Each pinion of a hand-tightened chuck must turn freely but not come out of its bore. This part is put in from the chuck's back face, the datum here.

- Chuck: counterbore 8 mm across and 3.5 mm deep, then an M5 thread to 12 mm depth, then a 4.2 mm hole to 31.5 mm.
- Pinion: its axis crosses at 20.5 mm depth, 11.6 mm to the side of the hole. A groove 4.2 mm wide with a 19 mm floor runs round its 22.95 mm journal.
- A flange seats flat over the back face, so nothing may stand out.
- With 25 N m on the key, the pinion pushes outward with about 500 N.
- It must come out with a hand tool for cleaning.
- 2,000 a year, two in each chuck.

A pin lying in the pinion's groove stops it endwise and lets it turn. The plain end is 4 mm, which leaves 0.2 mm in the groove's width and 0.1 mm to its floor. It is 26 mm long under the head and so reaches 9 mm past the pinion's axis, right across the groove. Held in the hole on both sides, it sees 500 / (2 x 12.6) = 20 MPa of shear, easy for C45.

The M5 thread sits just under the head, with a 3.8 mm relief so that the head seats. The head is 7 mm across and 3 mm high, 0.5 mm below the chuck's back. A 1 mm slot takes a screwdriver. The stud is turned from bar and blackened.

The part in FreeCAD (millimetres):

```python
"""Retaining stud. z = 0 is the underside of its head. The plain end lies in the pinion's groove."""

import FreeCAD as App
import Part
from FreeCAD import Vector

EDGE = 0.5  # usual chamfer and lead-in
STUD_TAP = (5, 0.8, 12, 31.5)
STUD_PIN_D, STUD_L, STUD_THREAD_L, STUD_HEAD_D, STUD_HEAD_H = 4, 26, 7, 7, 3
STUD_SLOT_W = 1
STUD_SLOT_H = 1.3
STUD_RELIEF_D = 3.8
STUD_RELIEF_W = 1.6


def half_section(*points):
    """The section of a turned shape, as (radius, z)."""
    corners = [Vector(r, 0, z) for r, z in points]
    return Part.Face(Part.makePolygon(corners + corners[:1]))


STUD_OUTLINE = [(STUD_PIN_D / 2 - EDGE, -STUD_L), (STUD_PIN_D / 2, EDGE - STUD_L), (STUD_PIN_D / 2, -STUD_THREAD_L), (STUD_TAP[0] / 2, EDGE - STUD_THREAD_L),
                (STUD_TAP[0] / 2, -STUD_RELIEF_W), (STUD_RELIEF_D / 2, -STUD_RELIEF_W), (STUD_RELIEF_D / 2, 0), (STUD_HEAD_D / 2, 0), (STUD_HEAD_D / 2, STUD_HEAD_H)]

section = half_section((0, -STUD_L), *STUD_OUTLINE, (0, STUD_HEAD_H))
stud = section.revolve(Vector(0, 0, 0), Vector(0, 0, 1), 360)
slot = Part.makeBox(STUD_HEAD_D + 1, STUD_SLOT_W, STUD_SLOT_H,
                    Vector(-(STUD_HEAD_D + 1) / 2, -STUD_SLOT_W / 2, STUD_HEAD_H - STUD_SLOT_H))
stud = stud.cut(slot)

result = stud
Part.show(result)
```
